Three push buttons on a controller's side wall work three small switches behind it. Datum: the plane of the switches' stem tips, at the centre of the middle notch; out is toward the finger.

The switches are 8 mm apart and need 3.5 N. Their stem tips are 2 wide and 1.2 high, with their middle 1.25 above the datum. The wall lies from 1.45 to 3.7 mm out. It has a notch for each switch, at least 4.1 wide, open upward until the lid closes it 2.1 above the datum; its lower edge is 2.1 below. A circuit board passes 2.9 above the datum. The buttons must not fall out or in, and a sleeve brushing past should not press them. They are put in from above before the board goes on. Dry indoor use, bare fingers. 6,000 controllers a year.

One strip with all three keys is a single piece to place, and it cannot turn or drop inside. Silicone lets one key move without its neighbours and is pressed from a weighed charge in a simple two-part mould.

The back is 22.6 x 5 mm and 1 mm thick. It lies against the switch stems and is larger than the notches, so the wall keeps it in. It clears the board above by 0.4 mm.

The keys are 3.6 mm square with 0.8 mm corners, which leaves at least 0.25 mm on each side in the notches. They rise 4.2 mm from the back and stand about 1.5 mm out of the wall: a fingertip finds them, and the switches' 3.5 N is what withstands a passing sleeve.

The keys stand that far out because silicone is soft. At 3.5 N, silicone of 60 Shore A (about 3.6 MPa) gives by about 0.3 mm in the key and 0.4 mm over the small stem tip, and a switch of this kind clicks after some 0.25 mm. That is about 1 mm in all, so the key is still 0.5 mm out when the switch clicks. A key only 0.35 mm out would sink flush, and the fingertip would land on the wall first.

The stems stand 1.25 mm above the keys' middle, where a push tips the key, and the keys cannot go up to meet them, since the lid closes the notches 2.1 mm above the datum. The circuit board's designer is therefore asked to set the switches 1.2 mm lower, on a strip of circuit board of that thickness. This strip must reach no farther out than the switches' bodies, so that the back can move in under a push. The keys are drawn for switches at that height, whose stems press within 0.05 mm of the keys' middle. Until the switches are lowered, the keys do not work them reliably.

The part in CadQuery (millimetres):

```python
"""Key strip. x runs along the row, y is up and z is out; z = 0 is the front face of the back, 1 mm out from the stem tips."""

import cadquery as cq

box_w = 41
box_wall = 2.2
key_pitch = 8
key_w = 3.6

key_t, key_proud, key_seat = 1, 1.45, box_w / 2 - box_wall - 0.55  # proud enough for the switch to click before the fingertip meets the wall

back = (
    cq.Workplane("XY")
    .rect(2 * key_pitch + key_w + 3, key_w + 1.4)
    .extrude(-key_t)
    .edges("|Z")
    .fillet(1)
)

keys = (
    cq.Workplane("XY")
    .rarray(key_pitch, 1, 3, 1)
    .rect(key_w, key_w)
    .extrude(box_w / 2 + key_proud - key_seat)
    .edges("|Z")
    .fillet(0.8)
)

result = back.union(keys)
```
